- Covers the underside of a prosthetic thumb's root; it lifts and turns with the thumb.
- Datum: the thumb's flexion pin. "In" is toward the post on which the thumb turns, whose axis is 30 mm away; "down" is toward the wrist.
- Fixed to a metal arm 11.8 mm wide by M2 screws: one on each side 15 mm in and 23.2 mm down, and one on the back side 9.5 mm in and 10 mm down.
- A rounded knuckle drum, 22.4 mm radius and 20.4 mm wide, swings 70 degrees about the pin just inside it.
- The post is 12 mm thick.
- A hood covers the top of the root. Its lower edge runs from 21.2 mm in and 1.5 mm down to 2.4 mm in and 6.1 mm down.
- The thumb's shell turns with the drum; its two round ears about the pin have a radius of 4 mm.
- A fixed latch plate, 24 to 29 mm down, reaches in from the back side. The thumb turns 87 degrees past it and lifts 2 mm.
- Only knocks and the glove's pressure load it.
- 300 a year.

It is a curved shell with openings on several sides and almost no load. At 300 a year I print it in PA12 powder, which needs no mould and no draft.

The wall is 1.2 mm round the arm. Toward the tip it becomes a beak that follows the drum underneath, 1 to 1.7 mm thick and 0.45 mm clear of it, so no gap opens as the thumb bends. The shell is widest there, 24 mm, and narrows toward the post.

Three solid bosses reach in to the arm. Each screw head sits in a 4.6 mm well and clamps 1.05 mm of plastic against the metal. The floor is notched round the near side of the post, 0.5 mm clear of it. On the back side an opening from 23.4 to 32.3 mm down lets the latch plate in. It is taller than the plate, so the thumb can lift its 2 mm without touching.

The part in build123d (millimetres):

```python
"""Thumb base cover. The origin is on the post's axis, 66 below the flexion pin; x runs out toward the pin, y to the back side, z up."""

import cmath
import math
from bisect import bisect
from itertools import accumulate
from build123d import *

CLEARANCE = {1.6: 1.8, 2: 2.2, 2.5: 2.7, 3: 3.4, 4: 4.1}
POST_D = 12
LOWER_HUB = (42, 46.5)
ARM_HALF = 5.9
LATCH_DEPTH = 2.8
INDEX_THICK = 5
PIVOT_U, PIVOT_Z, THUMB_LEAN, THUMB_RANGE = 30, 66, 34, (-10, 60)  # u: out from the post
BASE_SCREWS = [(15, 42.8), (20.5, 56)]
DRUM = (22.4, 10.2, 3.3)
LOBE_R = 4
BASE_ROWS = [(-3, 9.3, 13, 7), (3, 9.25, 17.3, 6.5), (9, 8.6, 24.8, 5.3), (13, 9.1, 29.2, 4.8), (18, 10.2, 33.8, 4.4), (22, 11.1, 36.7, 4.1), (27, 11.8, 39.4, 3.5),
             (34.5, 12.1, 41.9, 3.1), (41, 11.7, 44.5, 2.9), (47.1, 10.4, 49.3, 2.8), (51.5, 7.9, 54.9, 2.6), (53.4, 5.5, 59.5, 2.4)]
BASE_BOTTOM, HOOD_SEAM = 27.3, [(8.8, 64.2), (27.9, 59.5)]
X, Y, Z = Vector(1, 0, 0), Vector(0, 1, 0), Vector(0, 0, 1)
CUT, KEEP = Mode.SUBTRACT, Mode.INTERSECT


def polar(r, degrees, about=(0, 0)):
    return about[0] + r * math.cos(math.radians(degrees)), about[1] + r * math.sin(math.radians(degrees))


def outline(*corners):
    """A sketch through corners, anticlockwise: (u, v) is sharp, (u, v, r) rounded, and (u, v, r, EYE) is wrapped round a circle about (u, v)."""
    centres = [complex(*c[:2]) for c in corners]
    eyes = [c[2] if len(c) > 3 else 0 for c in corners]
    ways = []
    for k in range(len(corners)):
        span, rise = centres[k] - centres[k - 1], eyes[k] - eyes[k - 1]
        ways.append(span / complex(math.sqrt(abs(span) ** 2 - rise ** 2), rise))
    turns = []
    for corner, centre, eye, into, out in zip(corners, centres, eyes, ways, ways[1:] + ways[:1]):
        back = corner[2] * math.tan(abs(cmath.phase(out / into)) / 2) if len(corner) == 3 else 0
        turns.append([Vector(p.real, p.imag) for p in (centre - into * (back + 1j * eye), into, centre + out * (back - 1j * eye))])
    edges = []
    for (_, _, last), (start, way, end) in zip(turns[-1:] + turns, turns):
        if (start - last).length > 1e-6:
            edges.append(Edge.make_line(last, start))
        if (end - start).length > 1e-6:
            edges.append(Edge.make_tangent_arc(start, way, end))
    return Face(Wire(edges))


def rectangle(u0, u1, v0, v1, r=0):
    return outline((u0, v0, r), (u1, v0, r), (u1, v1, r), (u0, v1, r))


def circle(u, v, r):
    return Face(Wire.make_circle(r, Plane((u, v, 0))))


def sector(r, start, end, about=(0, 0)):
    a, m, b = (polar(r, angle, about) for angle in (start, (start + end) / 2, end))
    return Face(Wire([Edge.make_line(about, a), Edge.make_three_point_arc(a, m, b), Edge.make_line(b, about)]))


def across(axis, level=0):
    """The sketch plane square to an axis: its u and v are y, z across x; x, z across y; x, y across z."""
    return {"x": Plane.YZ.offset(level), "y": Plane.XZ.offset(-level), "z": Plane.XY.offset(level)}[axis]


def prism(axis, sketch, start, end, mode=Mode.ADD):
    """Extrudes a sketch along an axis between two levels."""
    return extrude(across(axis, start) * sketch, amount=abs(end - start), dir={"x": X, "y": Y, "z": Z}[axis] * math.copysign(1, end - start), mode=mode)


def turned(*profile, place=Location(), mode=Mode.ADD):
    """Revolves a profile of (radius, z) about the z axis of a place."""
    return revolve(place * (Plane.XZ * outline(*profile)), axis=Axis(Plane(place).origin, Plane(place).z_dir), mode=mode)


def at(point, along=Z, turn=0):
    """The place whose z axis runs along a direction. Its x axis is the upright, or x if it is upright itself, turned about z."""
    return Plane(point, x_dir=X if abs(along.Z) > 0.9 else Z, z_dir=along).location * Rot(0, 0, turn)


def hole(point, into, d, depth, chamfer=0):
    mouth = [(d / 2, chamfer), (d / 2 + chamfer, 0)] if chamfer else [(d / 2, 0)]
    turned((0, 0), (0, depth), (d / 2, depth), *mouth, place=at(point, into), mode=CUT)


def section(x, y0, y1, z0, z1, n, mid, side):
    """The outline across X at x: y0 to y1 wide at height mid, z0 to z1 high. n: 2 an ellipse, 6 nearly square; (above, below)."""
    y, half, edges, spans = (y0 + y1) / 2, (y1 - y0) / 2, [], 18
    for high, power in zip((z1 - mid, z0 - mid), n):
        turns = [k * math.pi / 400 for k in range(401)]
        rise = [abs(math.sin(t)) ** (2 / power) if 0 < k < 400 else 0 for k, t in enumerate(turns)]
        fine = [Vector(x, y + half * math.copysign(abs(math.cos(t)) ** (2 / power), math.cos(t)), mid + high * r) for t, r in zip(turns, rise)]
        run = [0, *accumulate((b - a).length for a, b in zip(fine, fine[1:]))]
        spots = [(bisect(run, s := run[-1] * k / spans) - 1, s) for k in range(1, spans)]
        points = [fine[0], *(fine[i] + (fine[i + 1] - fine[i]) * ((s - run[i]) / (run[i + 1] - run[i])) for i, s in spots), fine[-1]]
        ways = [Vector(0, 0, way * high).normalized() * (run[-1] / spans) for way in (1, -1)]
        edges.append(Edge.make_spline(points, ways, parameters=list(range(spans + 1)), scale=False))
    return Wire([edges[side < 0], Edge.make_line((x, y0, mid), (x, y1, mid))] if side else edges)


def even(rows):
    """Rows at even steps, on curves that pass through the given ones and never overshoot them."""
    flat = [(*r[:5], *(r[5] if isinstance(r[5], tuple) else (r[5], r[5])), r[6]) for r in rows]
    steps = [math.hypot(b[0] - a[0], max(abs(v - u) for u, v in zip(a[1:5], b[1:5]))) for a, b in zip(flat, flat[1:])]
    rates = [[(v - u) / h for u, v in zip(a, b)] for a, b, h in zip(flat, flat[1:], steps)]
    slopes = [rates[0], *([2 * p * q / (p + q) if p * q > 0 else 0 for p, q in zip(a, b)] for a, b in zip(rates, rates[1:])), rates[-1]]
    out, count = [], 26
    for i in range(count):
        s, k = i * sum(steps) / (count - 1), 0
        while k < len(steps) - 1 and s > steps[k]:
            s, k = s - steps[k], k + 1
        t, h = s / steps[k], steps[k]
        r = [(1 + 2 * t) * (1 - t) ** 2 * a + t * (1 - t) ** 2 * h * p + t * t * (3 - 2 * t) * b + t * t * (t - 1) * h * q for a, b, p, q in zip(flat[k], flat[k + 1], slopes[k], slopes[k + 1])]
        out.append((*r[:5], (r[5], r[6]), r[7]))
    return out


def body(rows, plane, wall=0.0, dome=0.0, side=0):
    """A smooth solid along the plane's X through rows (x, y0, y1, z0, z1, n, mid), closed by a dome of that depth at its far end.
    With wall: the room inside it. side: 1 or -1 gives only what lies above or below mid; a room then reaches 1 past it."""
    if wall:
        slope = lambda k, i: (rows[min(k + 1, len(rows) - 1)][i] - rows[max(k - 1, 0)][i]) / (rows[min(k + 1, len(rows) - 1)][0] - rows[max(k - 1, 0)][0])
        rows = [(r[0], *(r[i] + wall * math.hypot(1, slope(k, i)) * (1 if i % 2 else -1) for i in range(1, 5)), r[5], r[6] - side) for k, r in enumerate(rows)]
    if dome:
        x, y0, y1, z0, z1, n, mid = rows[-1]
        rows, drift = rows[:-1], (mid - rows[-2][6]) / (x - rows[-2][0])
        for f in (0.99, 0.97, 0.93, 0.87, 0.8, 0.7, 0.6, 0.5, 0.4, 0.3, 0.2, 0.1):
            back = dome * (1 - math.sqrt(1 - f * f))
            centre = mid - drift * back
            rows.append((x - back, y0 * f, y1 * f, centre + (z0 - mid) * f, centre + (z1 - mid) * f, n, centre))
    return Solid.make_loft([plane * section(*r, side) for r in even(rows)])


def barrel(size, grow=0.0):
    """A rounded wheel about the y axis: radius, half width and fullness, grown all round."""
    r, half, n = size[0] + grow, size[1] + grow, size[2]
    points = [(r * math.sin(t) ** (2 / n), -half * math.copysign(abs(math.cos(t)) ** (2 / n), math.cos(t))) for t in (math.radians(a) for a in (3, 10, 22, 36, 52, 68, 82, 98, 112, 128, 144, 158, 170, 177))]
    rim = Edge.make_spline([(0, -half), *points, (0, half)], [(1, 0), (-1, 0)])
    return Solid.revolve(Face(Wire([rim, Edge.make_line((0, half), (0, -half))])), 360, Axis.Y).rotate(Axis.Y, 135)


PIVOT = (PIVOT_U, PIVOT_Z)
AT_PIVOT = Pos(PIVOT_U, 0, PIVOT_Z)
COVER_SEAT = 7  # where the heads of the covers' screws bear
DRUM_ANGLES = (-58, 27)

rows = [(u, -half, half, low, PIVOT_Z + 20, n, PIVOT_Z) for u, half, low, n in BASE_ROWS]
with BuildPart() as room:
    add(body([(-4, *rows[0][1:]), *rows[1:9]], Plane.XY, 1.2, side=-1))
    prism("y", rectangle(-5, 38, BASE_BOTTOM + 1.2, 70), -15, 15, KEEP)
    for k, (u, z) in enumerate(BASE_SCREWS):
        for side in (-1, 1)[k:]:
            prism("y", circle(u, z, 3.2), side * (ARM_HALF + 0.05), side * 15, CUT)
with BuildPart() as sweep_room:
    add(AT_PIVOT * barrel(DRUM, 0.45))
    prism("y", sector(30, DRUM_ANGLES[0] - THUMB_LEAN + THUMB_RANGE[0] - 10, 70, PIVOT), -15, 15, KEEP)
with BuildPart() as part:
    add(body(rows, Plane.XY, side=-1))
    prism("y", outline((3.2, BASE_BOTTOM), (60, BASE_BOTTOM), (60, 55), (51, 55.2, 14), (43, 58, 20), (32, 63.9, 2), (HOOD_SEAM[1][0], HOOD_SEAM[1][1], 0.6), (*HOOD_SEAM[0], 1.5),
                       (-0.8, 55.5, 5), (-1.2, 49, 3), (2.9, 46.5, 2)), -15, 15, KEEP)
    add(room.part, mode=CUT)
    add(sweep_room.part, mode=CUT)
    prism("y", circle(*PIVOT, LOBE_R + 0.5), -15, 15, CUT)
    prism("z", circle(0, 0, POST_D / 2 + 0.5), 20, 35, CUT)
    prism("y", rectangle(-5, 11.8, LOWER_HUB[0] - INDEX_THICK - LATCH_DEPTH - 0.5, LOWER_HUB[0] + 0.6, 1), 0, 15, CUT)  # passes the latch plate
    for k, (u, z) in enumerate(BASE_SCREWS):
        for side in (-1, 1)[k:]:
            hole((u, side * COVER_SEAT, z), Y * side, 4.6, 8)
            hole((u, 0, z), Y * side, CLEARANCE[2] + 0.1, 15)

result = part.part
```
